- Leads a robot's 22 mm cable bundle from the turret, round the outside of a swinging arm, and in along the arm's axis.
- Datum, mm: turret axis; x forward, y left, z up.
- Turret deck at z = 345, with M8 threads at x = -66, y = 26, 70 and 140. Toward +y its edge is round, 168 mm from the turret axis.
- The bundle rises from a rubber boot, Ø73 on the turret axis, whose rim ends at z = 360. A second bundle leaves through an arch in a flat wall at y = -20, 68 wide about x = 0, top at z = 410. A 3 mm foam seal between that wall and the guard is squeezed to 2 mm.
- Arm axis: along y at x = 150, z = 565. The arm swings inside y = 256. Its hub cover has a Ø108 hole and its outer face at y = 188.
- A separate lid closes the guard at y = 272 with four M6 screws.
- A cable clamp, 46 x 20 and 48 high, sits at x = -5, y = 215, and must be closed after the cables are in. A second one stands under the lid, on y = 272 at x = 57, z = 457. Each is held to the guard by two M6 screws, 34 apart.
- A spare M5 thread for a cable clip faces +x at y = 168, z = 358.
- Mist and dust; only cable loads. 1,500 a year.

The route turns three corners, so I make it as one A356 sand casting with a core in the duct. The duct is 74 mm wide inside. Its walls thin from 12 mm at the lid to 6 mm at the turret end, as the outside has draft and the core has none. Over the deck it has no floor of its own; the deck closes it. Its own floor starts at y = 178, beyond the deck's round edge, and a slot 10 to 15 mm wide stays open between them: the guard shields the cables, but doesn't seal them from mist and dust.

From the duct a slanted plate, 12 mm thick, climbs to the arm's axis. Its inner face at y = 260 clears the arm by 4 mm. A tube, whose bore widens from 96 to 99 mm, then runs inward and stops at y = 190, 2 mm short of the turning hub cover.

The clamp would be out of reach inside the duct, so the roof has a 56 x 32 mm window with a seat for a hatch. The same window lets a cutter mill the clamp's seat.

The boot is wider than the duct on one side, where its wall is notched up to z = 364. All three M8 bolts stand on a flange outside the duct, clear of the cables.

CAD program (build123d, mm):

```python
"""Cable guard."""

import math
from functools import cache
from build123d import *

X, Y, Z = Vector(1, 0, 0), Vector(0, 1, 0), Vector(0, 0, 1)
SHOULDER_X = 150
SHOULDER_Z = 565
DRAFT = math.tan(math.radians(1.2))
STOCK = 4  # left on cast faces that are machined
CLEARANCE = {3: 3.4, 4: 4.5, 5: 5.5, 6: 6.6, 8: 9, 10: 11, 12: 13.5, 16: 17.5, 20: 22}  # ISO 273
COUNTERBORE = {4: 7.6, 5: 9.5, 6: 11, 8: 15, 10: 20, 12: 20.5, 16: 25}
CLAMP_PITCH = 34
DECK = 345
SHOULDER_BACK = -20
GUARD_FOOT = (-5, 385)
GUARD_RADIUS = 62
GUARD_Y = 260
GUARD_SEAM = 272
GUARD_TUBE, GUARD_TUBE_Y, DUCT_X, DUCT_Z, DUCT_LAND = 114, 190, (-54, 44), (332, 426), 178
GUARD_BOLTS, GUARD_FLANGE = [(-66, 26), (-66, 70), (-66, 140)], 14
DUCT_NOTCH = (32, 364)
TIE_THREAD = 5
DUCT_TIE = (168, 358)
HATCH_AT, HATCH, HATCH_WINDOW, HATCH_SCREWS, HATCH_Z, DUCT_FLOOR = (-5, 215), (76, 60, 2), (56, 32), (52, 46), 422, 341.5


def seat(point, out, turn=0):
    """A place at the point whose z axis is out."""
    return Plane(point, X if abs(out.X) < 0.5 else Z.cross(out) * out.X, out).location * Rot(0, 0, turn)


def spots(out, level, points):
    """Places on the face at that level which looks along out; a point gives the other two coordinates."""
    k = [abs(c) for c in out].index(1)
    return [seat((*p[:k], level, *p[k:]), out) for p in points]


def grid(centre, long, wide):
    return sorted({(centre[0] + i * long / 2, centre[1] + k * wide / 2) for i in (-1, 1) for k in (-1, 1)})


def about(centre, size):
    return centre - size / 2, centre + size / 2


HERE = Location()
DECK_CLAMPS = [seat((*HATCH_AT, DUCT_FLOOR), Z), seat((42, -92, DECK), Z)]
GUARD_TOP = (SHOULDER_X, SHOULDER_Z)
GUARD_SLANT = math.degrees(math.atan2(SHOULDER_Z - GUARD_FOOT[1], SHOULDER_X - GUARD_FOOT[0]))
GUARD_LONG = math.dist(GUARD_FOOT, GUARD_TOP)
GUARD_LINE = seat((GUARD_FOOT[0], GUARD_SEAM, GUARD_FOOT[1]), Y, -GUARD_SLANT)
GUARD_CLAMP = GUARD_LINE * Pos(95, 0) * Rot(0, 0, 90)
GUARD_SCREWS = [GUARD_LINE * Pos(*p) for p in grid((GUARD_LONG / 2 + 6, 0), 104, 100)]
DUCT_TIES = spots(X, DUCT_X[1], [DUCT_TIE])


def plane(axis, level):
    """The sketch plane square to the axis; its coordinates are the other two, in their usual order."""
    return Plane.YZ.offset(level) if axis.X else Plane.XZ.offset(-level) if axis.Y else Plane.XY.offset(level)


def oblong(u, v):
    return [(u[0], v[0]), (u[1], v[0]), (u[1], v[1]), (u[0], v[1])]


def outline(on, corners, radius=0, inset=0):
    """A polygon, given anticlockwise, moved inward by inset, with round corners."""
    points = [Vector(p) for p in corners]
    normals = [Z.cross(b - a).normalized() for a, b in zip(points, points[1:] + points[:1])]
    moved = [p + (m + n) * (inset / (1 + m.dot(n))) for p, m, n in zip(points, normals[-1:] + normals, normals)]
    with BuildSketch(on) as sketch:
        Polygon(*moved, align=None)
        if radius:
            fillet(sketch.vertices(), max(radius - inset, 2))
    return sketch.sketch


def prism(axis, corners, span, radius=0, inset=0):
    with BuildPart() as part:
        extrude(outline(plane(axis, span[0]), corners, radius, inset), span[1] - span[0], dir=axis)
    return part.part


def block(x, y, z, radius=0, axis=Z):
    """A box between three spans, with round edges along the axis."""
    spans = [sorted(x), sorted(y), sorted(z)]
    along = spans.pop(tuple(axis).index(1))
    return prism(axis, oblong(*spans), along, radius)


def drafted(axis, corners, span, radius, inset=0, edge=0, draft=DRAFT):
    """A prism that narrows from the first level of span to the second, where its edge is rounded."""
    with BuildPart() as part:
        loft([outline(plane(axis, level), corners, radius, inset + draft * abs(level - span[0])) for level in span], ruled=True)
        if edge:
            fillet(part.faces().sort_by(Axis((0, 0, 0), axis * (span[1] - span[0])))[-1].edges(), edge)
    return part.part


def turned(profile, place=HERE):
    """A profile of (radius, z) revolved about the z axis of the place."""
    with BuildPart() as part:
        with BuildSketch(Plane(place * Plane.XZ.location)):
            Polygon(*profile, align=None)
        revolve(axis=Axis(place))
    return part.part


def sleeve(outside, bore, z0, z1, place=HERE, edge=0):
    """A round bar or tube, its outer edges chamfered."""
    r = outside / 2
    rim = [(r - edge, z0), (r, z0 + edge), (r, z1 - edge), (r - edge, z1)] if edge else [(r, z0), (r, z1)]
    return turned([(bore / 2, z0), *rim, (bore / 2, z1)], place)


def boss(diameter, z0, z1, place=HERE, draft=DRAFT):
    """A cast round that narrows from z0 to z1."""
    return turned([(0, z0), (diameter / 2, z0), (diameter / 2 - draft * abs(z1 - z0), z1), (0, z1)], place)


def cut(tool, places=(HERE,)):
    with Locations(*places):
        add(tool, mode=Mode.SUBTRACT)


def drilled(places, diameter, depth):
    cut(sleeve(diameter, 0, -depth, 0), places)


def bolt_holes(places, size, depth, sunk=0):
    """Clearance holes below each head's seat, and counterbores above it."""
    drilled(places, CLEARANCE[size], depth)
    if sunk:
        cut(sleeve(COUNTERBORE[size], 0, 0, sunk), places)


def clamp_feet(places, z=0):
    return [place * Pos(x, 0, z) for place in places for x in (-CLAMP_PITCH / 2, CLAMP_PITCH / 2)]


def guard_body(span, inset=0, edge=0):
    """The slanted plate of the cable guard, from its foot to the arm's axis."""
    corners = [(GUARD_LINE * Pos(*p)).position for p in oblong((-GUARD_RADIUS, GUARD_LONG + GUARD_RADIUS), (-GUARD_RADIUS, GUARD_RADIUS))]
    return drafted(Y, [(p.X, p.Z) for p in reversed(corners)], span, GUARD_RADIUS - 6, inset, edge)


GUARD_AXIS = seat((SHOULDER_X, 0, SHOULDER_Z), Y)
DUCT_SPAN = (GUARD_SEAM + STOCK, SHOULDER_BACK + 2)
DUCT_BORE = oblong((DUCT_X[0] + 12, DUCT_X[1] - 12), (DECK - 2, DUCT_Z[1] - 12))


@cache
def guard_skin():
    with BuildPart() as part:
        add(guard_body((GUARD_SEAM + STOCK, GUARD_Y), edge=4))
        add(boss(GUARD_TUBE, GUARD_Y + 2, GUARD_TUBE_Y, GUARD_AXIS))
        add(drafted(Y, oblong(DUCT_X, DUCT_Z), DUCT_SPAN, 14))
        add(drafted(Y, oblong((DUCT_X[0] - 28, DUCT_X[0] + 12), (DUCT_Z[0] + 3, DECK + GUARD_FLANGE + 8)), (DUCT_SPAN[0], DUCT_SPAN[1] + 28), 8))
        cut(boss(GUARD_TUBE - 15, GUARD_TUBE_Y, GUARD_SEAM + STOCK, GUARD_AXIS))
    return part.part


def guard_room():
    return prism(Y, DUCT_BORE, DUCT_SPAN[::-1], 8)


def hatch_window():
    return block(*map(about, HATCH_AT, HATCH_WINDOW), (DUCT_FLOOR, HATCH_Z), 11)


def duct_notch():
    return block((DUCT_X[1] - 18, DUCT_X[1]), (DUCT_SPAN[1], DUCT_NOTCH[0]), (DUCT_Z[0], DUCT_NOTCH[1]))


with BuildPart() as part:
    add(guard_skin())
    cut(guard_room())
    split(bisect_by=plane(Y, GUARD_SEAM), keep=Keep.TOP)
    cut(block((-100, 60), (-30, DUCT_LAND), (300, DECK)))
    cut(duct_notch())
    drilled(DUCT_TIES, TIE_THREAD, 14)
    bolt_holes(spots(Z, DECK + GUARD_FLANGE, GUARD_BOLTS), 8, GUARD_FLANGE, 10)
    drilled(GUARD_SCREWS + clamp_feet([GUARD_CLAMP]), 6, GUARD_SEAM - GUARD_Y)
    # A hatch in the duct's roof, through which the clamp is closed on the harness
    cut(block((DUCT_X[0] - 5, DUCT_X[1] + 5), about(HATCH_AT[1], HATCH[1] + 4), (HATCH_Z, DUCT_Z[1])))
    cut(hatch_window())
    drilled(spots(Z, HATCH_Z, grid(HATCH_AT, *HATCH_SCREWS)), 4, 10)
    drilled(clamp_feet(DECK_CLAMPS[:1]), 6, 12)

result = part.part
```
